A stair-climbing robot has free-running wheels between its driven wheels, so that a stair edge can't enter the gap and lift the hull. Design the wheel body. Distances are from the hull's outer face.

- It turns on a sealed 6004 bearing (20 × 42 × 12 mm), whose inner ring is held from 6.35 to 18.35 mm.
- A 27 mm washer fills the space between hull and inner ring.
- A solid rubber ring, 200 mm bore, 224 mm outside and 16 mm wide, is bonded on.
- The hull lies at 0 and the flank of the next driven tyre at 20 mm; touch neither.
- Worst load: half of a 350 kg robot on one wheel, 1.7 kN radially.
- Mud, water and road salt.
- 48 a year.

The hull and the driven tyre leave 20 mm, so the body is a flat disc 15.88 mm thick. Flush with the bearing's outer end, it runs from 2.5 to 18.35 mm and clears the tyre by 1.65 mm.

I turn it from a sawn disc of 6061-T6, which resists wet weather and is easy to machine. The 200 mm rim gives the rubber ring a plain bonding face.

The bearing seat is 0.02 mm under 42 mm for a press fit and is open to the outside. At its inner end a 3.9 mm thick lip with a 36 mm bore stops the outer ring and clears the 27 mm washer.

Six 44 mm holes on a 124 mm circle take out about 0.4 kg. They leave 18 mm spokes and a 16 mm rim, ample for 1.7 kN. They are drilled on the mill after turning.

CAD program (FreeCAD, mm):

```python
"""Idler wheel. z = 0 is its inner face, 2.47 mm out from the hull's outer face; z points away from the hull."""

import math

import FreeCAD as App
import Part
from FreeCAD import Vector

T16 = 15.88
THROUGH = 500
LEAD = 0.5  # the lead-in chamfer of shafts and bores
PRESS = 0.02
IDLER_DISC_R = 100
IDLER_HOLES = (62, 44, 6)
IDLER_BEARING_D = 42
IDLER_BEARING_W = 12


def polar(r, angle):
    return r * math.cos(math.radians(angle)), r * math.sin(math.radians(angle))


def ring_of(diameter, count):
    """The points of a bolt circle."""
    return [polar(diameter / 2, 360 * k / count) for k in range(count)]


def holes(diameter, points):
    """Holes right through, along z."""
    return [Part.makeCylinder(diameter / 2, 2 * THROUGH, Vector(x, y, -THROUGH)) for x, y in points]


def make_idler_wheel():
    (circle, hole, count), seat = IDLER_HOLES, (IDLER_BEARING_D - PRESS) / 2
    part = Part.makeCylinder(IDLER_DISC_R, T16)
    part = part.cut(Part.makeCylinder(seat - 3, 2 * THROUGH, Vector(0, 0, -THROUGH)))
    part = part.cut(Part.makeCylinder(seat, IDLER_BEARING_W, Vector(0, 0, T16 - IDLER_BEARING_W)))
    part = part.cut(Part.makeCone(seat, seat + LEAD, LEAD, Vector(0, 0, T16 - LEAD)))
    return part.cut(holes(hole, ring_of(2 * circle, count))).removeSplitter()


result = make_idler_wheel()
Part.show(result)
```
